This stem shuts and meters oil at 690 bar when turned by hand, up to 8 N m, and opens fully in four turns, of which at least 1.5 must give fine control. Measured up from the 5 mm seat edge, it runs in a 5/16-24 UNF thread from 4 to 18.5 mm, an O-ring of 7.59 × 2.62 mm centred at 26.7 in a 12.4 mm bore, an 8 mm guide from 29.5 to 34, and a 10.3 mm well under a flat ceiling at 42.3 with an 8.3 mm hole. The handle's hub spans 63 to 72.2 when shut; its square hole narrows from 7.02 to 6.1 mm and a 3 mm high M6 nut holds it down. Rings and guide go on from the needle end, rain reaches the top, and 6,000 are made yearly.

Oil below, rain above and a hard seat point to tempered 420 stainless: turned, square milled, needle hardened, then cone and seal land ground together.

The land is 7.94 mm, so pressure pushes up with 3.4 kN. The weakest neck below it, 6.5 mm, sees 148 N/mm² of torsion at 8 N m.

A 40° cone closes the seat. Below it a tip tapering from 4.9 to 4.6 mm over 2 mm stays in the orifice for two turns and opens only 3 mm² by then.

The land starts with a 20° lead-in from 7.07 mm, smaller than the O-ring's bore, blended with a 1 mm radius so that its edge does not cut the ring. The thread's crests, also 7.94 mm across, can nick the ring on its way there, so a thin smooth sleeve must cover the thread while the ring goes on. At full lift the blend is still 1.5 mm below the ring's middle.

A 10 mm collar meets the ceiling after 4.2 mm of lift. The 1:10 taper square continues 1 mm below the hub, so the nut has room to draw the handle tight.

The part in FreeCAD (millimetres):

```python
"""Stem, shut and needle down, with z = 0 at 21 mm above the seat edge."""

import FreeCAD as App
import Part
from FreeCAD import Vector
from math import asin, degrees, radians, tan

SCREW_D, SCREW_PITCH = 7.94, 1.058  # 5/16-24 UNF; it lies under the stem seal and runs in the oil
STUD_D = 6
NECK_TOP = 19.3
ORIFICE_D = 5
SEAT_Z = -21
FLANGE_T = 2
STEM_D, HANDLE_Z, STEM_TOP, DOME_H = 7.94, 42, 56.5, 1.8
NEEDLE_D, CONE_ANGLE, TURNS = 6.5, 20, 4
TIP_D, TIP_ROOT_D, TIP_L = 4.6, 4.9, 2  # a slender tip meters in the orifice for the first two turns
SCREW_FOOT, SCREW_TOP, LAND_FOOT = -13.4, -3, -1.4
LAND_LEAD_L, LAND_LEAD_ANGLE, LAND_LEAD_R = 1.2, 20, 1  # lead-in for the stem seal to ISO 3601-2, below the ring at full lift
STOP_D, STOP_H, STOP_CHAMFER, LAND_RELIEF_D, LAND_RELIEF_W = 10, 2.5, 0.2, 7.5, 1.5
SQUARE_L, SQUARE_TAKE_UP, SQUARE_RUNOUT_R, STUD_RELIEF_D, STUD_RELIEF_W = 7.8, 1, 4, 4.7, 1.6
HUB_H = 9.2
SOCKET_AF = 6.1
SOCKET_TAPER = 10
CEILING_Z = NECK_TOP + FLANGE_T
LIFT = TURNS * SCREW_PITCH
STOP_TOP = CEILING_Z - LIFT  # this shoulder meets the cap at full lift
STOP_FOOT = STOP_TOP - STOP_H
LAND_TOP = STOP_FOOT - LAND_RELIEF_W
LAND_LEAD_TOP = LAND_FOOT + LAND_LEAD_L
LAND_LEAD_D = STEM_D - 2 * LAND_LEAD_L * tan(radians(LAND_LEAD_ANGLE))
SCREW_CHAMFER = (SCREW_D - NEEDLE_D) / 2
CONE_SLOPE = tan(radians(CONE_ANGLE))
CONE_TOP = SEAT_Z + (NEEDLE_D - ORIFICE_D) / 2 / CONE_SLOPE
CONE_FOOT = SEAT_Z - (ORIFICE_D - TIP_ROOT_D) / 2 / CONE_SLOPE
TIP_Z = CONE_FOOT - TIP_L
SQUARE_TOP = HANDLE_Z + SQUARE_L
DOME_R = (STUD_D**2 / 4 + DOME_H**2) / (2 * DOME_H)


def turned(outline):
    """A solid of revolution about z, from its outline as (diameter, z)."""
    points = [Vector(d / 2, 0, z) for d, z in outline]
    face = Part.Face(Part.makePolygon(points + points[:1]))
    return face.revolve(Vector(0, 0, 0), Vector(0, 0, 1), 360)


def flat_line():
    """Both ends of the line that runs beside a flat of the stem's square, one run-out radius off it, as (x, z)."""
    return [((SOCKET_AF + (HUB_H - h) / SOCKET_TAPER) / 2 + SQUARE_RUNOUT_R, HANDLE_Z + h) for h in (HUB_H, -SQUARE_TAKE_UP)]


c, relief_top, dome_foot = STOP_CHAMFER, SQUARE_TOP + STUD_RELIEF_W, STEM_TOP - DOME_H

# Metering tip, cone, thread and seal land
stem = turned([
    (0, TIP_Z), (TIP_D, TIP_Z), (TIP_ROOT_D, CONE_FOOT), (NEEDLE_D, CONE_TOP), (NEEDLE_D, SCREW_FOOT),
    (SCREW_D, SCREW_FOOT + SCREW_CHAMFER), (SCREW_D, SCREW_TOP), (NEEDLE_D, SCREW_TOP), (NEEDLE_D, LAND_FOOT),
    (LAND_LEAD_D, LAND_FOOT), (STEM_D, LAND_LEAD_TOP), (STEM_D, LAND_TOP),
    (LAND_RELIEF_D, LAND_TOP), (LAND_RELIEF_D, STOP_FOOT), (0, STOP_FOOT)])

# The lead-in blends into the land
stem = stem.makeFillet(LAND_LEAD_R, [e for e in stem.Edges if abs(e.CenterOfMass.z - LAND_LEAD_TOP) < 1e-4])

# Stop, shank and stud
shank = turned([
    (0, STOP_FOOT), (STOP_D, STOP_FOOT), (STOP_D, STOP_TOP - c), (STOP_D - 2 * c, STOP_TOP), (STEM_D, STOP_TOP),
    (STEM_D, SQUARE_TOP), (STUD_RELIEF_D, SQUARE_TOP), (STUD_RELIEF_D, relief_top), (STUD_D, relief_top),
    (STUD_D, dome_foot), (0, dome_foot)])

# Domed end
dome = Part.makeSphere(DOME_R, Vector(0, 0, STEM_TOP - DOME_R), Vector(0, 0, 1),
                       degrees(asin((DOME_R - DOME_H) / DOME_R)), 90, 360)
stem = stem.fuse(shank).fuse(dome).removeSplitter()

# Taper square that drives from the handle
top, foot = [Vector(x, -STEM_D, z) for x, z in flat_line()]
along = (foot - top).normalize() * SQUARE_RUNOUT_R
across = Vector(along.z, 0, -along.x)
slot = Part.Face(Part.Wire([
    Part.Arc(top + across, top - along, top - across).toShape(),
    Part.LineSegment(top - across, foot - across).toShape(),
    Part.Arc(foot - across, foot + along, foot + across).toShape(),
    Part.LineSegment(foot + across, top + across).toShape(),
])).extrude(Vector(0, 2 * STEM_D, 0))
for turn in range(0, 360, 90):
    stem = stem.cut(slot.rotated(Vector(0, 0, 0), Vector(0, 0, 1), turn))

result = stem
Part.show(result)
```
